At the tip of each drone arm, a metal mount carries one motor above and one below. Its wiring needs a cover that comes off sideways. Two covers enclose each mount, and both should be the same part. Datum: centre of the mount; x outward along the arm, z on the motors' axis; mm.

- Mount: 66 long, 80 wide, motor faces at z ±58. M4 threads in its flanks (y ±40) at x −25, z ±50.5.
- Motor bases 108 across; from |z| 70 on, rings 110 across turn.
- The arm enters from −x with a carrier ±35.5 high out to |y| 27.5, then controllers ±27 high out to |y| 61. Carrier and controllers end at x −66, the controllers' lead seals at x −63.
- Leads loop round the tube's end out to about x 60.
- Sun, rain, spray; 240,000 a year.

Sunlight and wet weather suggest ASA, and the yearly number pays for an injection mould. The wall is 2 mm, and thins to 1.9 mm on the cones and 1.7 mm at the open ends.

The cover is split in the plane through the arm and the motors' axis. It is the same above and below the arm, so a second copy, turned over, closes the other side. Each half stops 0.2 mm short of the plane, so the two never hold each other off their seats.

The body is a barrel of 75 mm radius that narrows toward the motors. Its open ends are about 57 mm in radius inside, which leaves 2 mm round the turning rings. On the outer side a prow runs out to x 87, where the leads need room to bend.

A notch follows the carrier and controllers. Its edges lean 3.5°, because steel shuts on steel there in the mould. Two wells reach in to the mount's flanks, so the M4 heads sit below the skin and clamp solid plastic.

The part in CadQuery (millimetres):

```python
"""Pod shell."""

import math
import cadquery as cq

SHUT_OFF = 3.5
MOUNT_WIDTH = 80
POD_ROWS = [(71, 59), (62, 60.5), (28, 74), (0, 75)]  # height, radius
POD_BULGE, POD_WALL, POD_SCREW = 12, 2, (-25, 50.5)
ESC_DEPTH = 24
ESC_SCREW = 31
CARRIER_FACE = 27.5


def tan(a):
    return math.tan(math.radians(a))


def both_sides(points):
    return [*points, *((x, -y) for x, y in reversed(points) if y)]


def pegs(points, d, y0, y1, draft):
    """Round bosses or holes, d across at y0; with draft they narrow toward y1."""
    height = y1 - y0
    peg = cq.Solid.makeCone(d / 2, d / 2 - height * tan(draft), height)
    return cq.Workplane("ZX", origin=(0, y0, 0)).pushPoints(points).eachpoint(lambda loc: peg.moved(loc), True)


def faceted(blend):
    """A body of flat facets with blended edges, round the corners of the prow."""
    tip = POD_ROWS[-1][1] + POD_BULGE - 10
    corners = [
        (tip, 0, 21), (tip - 4, 22, 20), (36, 49, 20), (36, -49, 20), (tip - 4, -22, 20),
        (44, 0, 54), (38, 20, 53), (38, -20, 53),
    ]
    facets, rings = [], []
    for side in (1, -1):
        a, b, c, d, e, f, g, h = [cq.Vector(x, y, side * z) for x, y, z in corners]
        facets += [(a, b, f), (b, g, f), (b, c, g), (c, d, h, g), (d, e, h), (e, f, h), (e, a, f), (f, g, h)]
        rings.append((a, b, c, d, e))
    upper, lower = rings
    facets += [(upper[k - 1], upper[k], lower[k], lower[k - 1]) for k in range(5)]
    faces = [cq.Face.makeFromWires(cq.Wire.makePolygon(facet, close=True)) for facet in facets]
    core = cq.Workplane(obj=cq.Solid.makeSolid(cq.Shell.makeShell(faces)))
    return core.union(core.shell(blend))


def pod_skin(inset):
    """A barrel with coned ends and a prow on its outer side."""
    rows = [(inset - r, z) for z, r in POD_ROWS[1:]]
    top = (inset - POD_ROWS[0][1], POD_ROWS[0][0] + inset)
    points = both_sides([(0, top[1]), top, *rows])
    profile = cq.Sketch().polygon([*points, points[0]]).vertices("not(<Y or >Y)").fillet(12)
    barrel = cq.Workplane("YZ").placeSketch(profile).revolve(360, (0, 0, 0), (0, 1, 0))
    return barrel.union(faceted(10 - inset))


def pod_notch():
    """The way of the arm and its controllers."""
    points = both_sides([
        (-1, ESC_SCREW + 5.5 + (CARRIER_FACE + 3) * tan(SHUT_OFF)),
        (CARRIER_FACE + 2, ESC_SCREW + 5.5),
        (CARRIER_FACE + 7, 29),
        (CARRIER_FACE + ESC_DEPTH - 1, 28),
    ])
    return (
        cq.Workplane("YZ", origin=(-120, 0, 0))
        .polyline(points).close().extrude(80)
        .edges("|X and (not <Y)").fillet(3)
    )


screws = [(z, POD_SCREW[0]) for z in (POD_SCREW[1], -POD_SCREW[1])]
half = cq.Workplane("XY").box(240, 120, 240, centered=(True, False, True)).translate((0, 0.2, 0))
shell = pod_skin(0).cut(pod_skin(POD_WALL)).intersect(half)

# Screw wells that reach from the shell's skin down to a seat
seat, top, d, floor = MOUNT_WIDTH / 2, 75, 4, 2.5
shell = shell.union(pod_skin(POD_WALL / 2).intersect(pegs(screws, 2 * d + 4.6, seat, top, -1)))
coves = cq.selectors.BoxSelector((-33, 50, 43), (-17, 66, 58)) + cq.selectors.BoxSelector((-33, 50, -58), (-17, 66, -43))
shell = shell.edges(coves).fillet(POD_WALL / 2)
shell = shell.cut(pegs(screws, 2 * d + 1, seat + floor, top, -1))
shell = shell.cut(
    cq.Workplane("ZX", origin=(0, seat, 0)).pushPoints(screws).circle((d + 0.6) / 2).extrude(floor)
)

result = shell.cut(pod_notch())
```
